Design the outer body of a household plug, the part one holds. It joins a finished inner assembly to its cable for good; 30,000 a year.

From the plug's face rearward:

- The first 18 mm enter the wall socket and stay bare.
- The hard plastic carrier is 36.5 mm across with two flats 32 apart. From 19.5 to 21 mm it has a full round rim.
- A potted hood follows, 27.6 x 31.2 mm, slightly tapered, to 39 mm. Its neck narrows from 18.5 to 12.4 across and ends at 50 mm.
- Two earth contacts, 4 wide and 33 mm over both, end at 24.5 mm.
- The cable has a polyurethane sheath, 10 mm across, and leaves straight back.

Crowded outlets allow 45 mm across at most. The cord may be pulled with 100 N, and it hangs and bends at the exit each time the plug is used. Indoor and garage use, -30 to 50 °C. The plug is never opened.

The body has to hold the cable, spare it sharp bends and give fingers a grip. I mould TPU straight over the inner parts: it is flexible and bonds to the polyurethane sheath, and no seam or screws take up width.

It grips the bare sheath from 50 to 68 mm. A 100 N pull over π x 10 x 18 = 565 mm² is 0.18 MPa of shear. Over that length it tapers from 17 to 12 mm across, so it grows softer toward the end and spreads the bend.

In front, the body starts at 18 mm and wraps round the carrier's rim. At the flats it hooks 1.5 mm ahead of that rim, so it can't slide back off.

The front flange is 39.5 mm across, inside the 45 allowed. Behind it the grip narrows to 31 x 34.6 mm, then rises to a 37.5 mm collar that stops fingers slipping off. Five grooves on each of two sides, 0.6 mm deep, leave about 1.2 mm over the hood.

CAD program (build123d, mm):

```python
"""Plug body."""

from math import cos, radians, sin
from build123d import *

CUT = Mode.SUBTRACT
COMMON = Mode.INTERSECT
CABLE_D = 10
PLUG_D = 36.5
PLUG_FLATS = 32
PLUG_NOSE = 18
EARTH_SPAN = 33
FRENCH_Y = -10
STRIP_W, STRIP_T, STRIP_L, STRIP_BEND, STRIP_EYE, EYE_HOLE = 4, 0.8, 24.5, 1, 8, 5.1
STRIP_KEY_Z = 22.5
STRIP_KEY_D = 1.6
LEAF_L, LEAF_TIP, LEAF_LEAN, LEAF_GAP = 10, 2.5, 18, 4.2  # two leaves behind the eye grip the French earth pin of 4.8
LEAF_KNEE = (LEAF_GAP + STRIP_T) / 2 - (STRIP_BEND + STRIP_T / 2) * (1 / cos(radians(LEAF_LEAN)) - 1)
LEAF_ROOT = LEAF_KNEE + LEAF_L * sin(radians(LEAF_LEAN))
CARRIER_L = 21
HOOD_END = 39
FUNNEL_D = 17
FUNNEL_END = 43
NECK_END = 50
GRIP_SIZE, PLUG_FLANGE, PLUG_BACK, PLUG_END = (31, 34.6), 39.5, 41, 68


def level(z):
    return Plane.XY.offset(z)


def pegs(points, z0, z1, d0, d1=None, mode=Mode.ADD):
    """Round bosses or holes along z, d0 across at z0 and d1 at z1."""
    with Locations(*[(x, y, (z0 + z1) / 2) for x, y in points]):
        if d1:
            Cone(d0 / 2, d1 / 2, z1 - z0, mode=mode)
        else:
            Cylinder(d0 / 2, z1 - z0, mode=mode)


def turned(*profile):
    """A solid of revolution about z from (diameter, z) corners."""
    with BuildPart() as part:
        with BuildSketch(Plane.XZ):
            Polygon(*[(d / 2, z) for d, z in profile], align=None)
        revolve(axis=Axis.Z)
    return part.part


def strip_plan(play=0):
    with BuildSketch() as plan:
        Rectangle(STRIP_W + 2 * play, 50)
        with Locations((0, FRENCH_Y)):
            Circle(STRIP_EYE / 2 + play)
    return plan.sketch


def make_earth_strip():
    t = STRIP_T
    with BuildPart() as strip:
        with BuildSketch(Plane.YZ) as section:
            Rectangle(EARTH_SPAN, STRIP_L, align=(Align.CENTER, Align.MIN))
            fillet(section.vertices().group_by(Axis.Y)[0], STRIP_BEND + t)
            with Locations((0, t)):
                RectangleRounded(EARTH_SPAN - 2 * t, 40, STRIP_BEND, align=(Align.CENTER, Align.MIN), mode=CUT)
        extrude(amount=STRIP_EYE, both=True)
        with BuildSketch():
            add(strip_plan())
        extrude(amount=STRIP_L, mode=COMMON)
        with Locations((0, -EARTH_SPAN / 2, STRIP_KEY_Z)):
            Cylinder(STRIP_KEY_D / 2, 4 * t, rotation=(90, 0, 0), mode=CUT)
        knee = Vector(LEAF_KNEE, t / 2 + LEAF_L * cos(radians(LEAF_LEAN)))
        tip = knee + Vector(0, LEAF_TIP).rotate(Axis.Z, -LEAF_LEAN)
        with BuildSketch(Plane.XZ.offset(-FRENCH_Y)):  # the leaves lean in to a knee and flare again
            with BuildLine() as leaf:
                FilletPolyline((0, t / 2), (LEAF_ROOT, t / 2), knee, tip, radius=STRIP_BEND + t / 2)
            trace(leaf.line, t)
            mirror(about=Plane.YZ)
        extrude(amount=STRIP_W / 2, both=True)
        pegs([(0, FRENCH_Y)], 0, t, EYE_HOLE, mode=CUT)
    return strip.part


def plug_round(flats):
    with BuildSketch() as outline:
        Circle(PLUG_D / 2)
        Rectangle(flats, 50, mode=COMMON)
    return outline.sketch


def carrier_blank():
    with BuildPart() as blank:
        with BuildSketch(level(CARRIER_L - 1.5)):
            add(plug_round(PLUG_FLATS))
        extrude(amount=1.5 - CARRIER_L, taper=0.55)
        chamfer(blank.edges().group_by(Axis.Z)[0], 0.8)
        pegs([(0, 0)], CARRIER_L - 1.5, CARRIER_L, PLUG_D)
    return blank.part


def earth_grooves():
    """They close in on the strip's legs toward the back."""
    with BuildPart() as grooves:
        with BuildSketch(), GridLocations(0, EARTH_SPAN - 2 * STRIP_T + 5.4, 1, 2):
            Rectangle(STRIP_W + 0.6, 6)
        extrude(amount=CARRIER_L, taper=0.8)
    return grooves.part


def hood_form(inset):
    with BuildPart() as form:
        for z, less in ((CARRIER_L, inset), (HOOD_END - inset, inset + 0.4)):
            with BuildSketch(level(z)):
                RectangleRounded(27.6 - 2 * less, EARTH_SPAN - 2 * STRIP_T - 0.2 - 2 * less, 12.5 - less)
        loft()
    return form.part


def hood_neck():
    return turned((0, HOOD_END), (FUNNEL_D + 1.5, HOOD_END), (CABLE_D + 2.8, FUNNEL_END + 0.5), (CABLE_D + 2.4, NECK_END), (0, NECK_END))


def plug_insert():
    """What stands in the mould: the potted carrier and hood, the cable, and the strip in grooves that are open over its faces."""
    with BuildPart() as insert:
        add(carrier_blank())
        add(earth_grooves() - Box(20, EARTH_SPAN, 100, mode=Mode.PRIVATE), mode=CUT)
        add([hood_form(0), hood_neck(), make_earth_strip()])
        pegs([(0, 0)], HOOD_END - 1, PLUG_END + 10, CABLE_D)
    return insert.part


w, h = GRIP_SIZE[0] / 2, GRIP_SIZE[1] / 2
with BuildPart() as body:
    add(turned((0, PLUG_NOSE), (PLUG_FLANGE - 1, PLUG_NOSE), (PLUG_FLANGE, PLUG_NOSE + 0.8), (PLUG_FLANGE, 22),
               (GRIP_SIZE[1], 24), (0, 24.5)))
    with BuildSketch(level(22)):
        facets = (w - 0.2, -8), (w, 0), (w - 0.2, 8), (7.5, h), (-7.5, h)
        Polygon(*[(s * x, s * y) for s in (1, -1) for x, y in facets], align=None)
    extrude(amount=PLUG_BACK - 25)
    add(turned((0, PLUG_BACK - 4), (36, PLUG_BACK - 4), (37.5, PLUG_BACK - 3), (37.5, PLUG_BACK - 1), (35, PLUG_BACK),
               (21, PLUG_BACK + 1), (17, PLUG_BACK + 9), (14, PLUG_BACK + 18), (12, PLUG_END), (0, PLUG_END)))
    with Locations(*[(0, s * h, 26.5 + 2.1 * k) for s in (1, -1) for k in range(5)]):  # grip ribs
        Cylinder(0.6, 20, rotation=(0, 90, 0), mode=CUT)
    add(plug_insert(), mode=CUT)

result = body.part
```
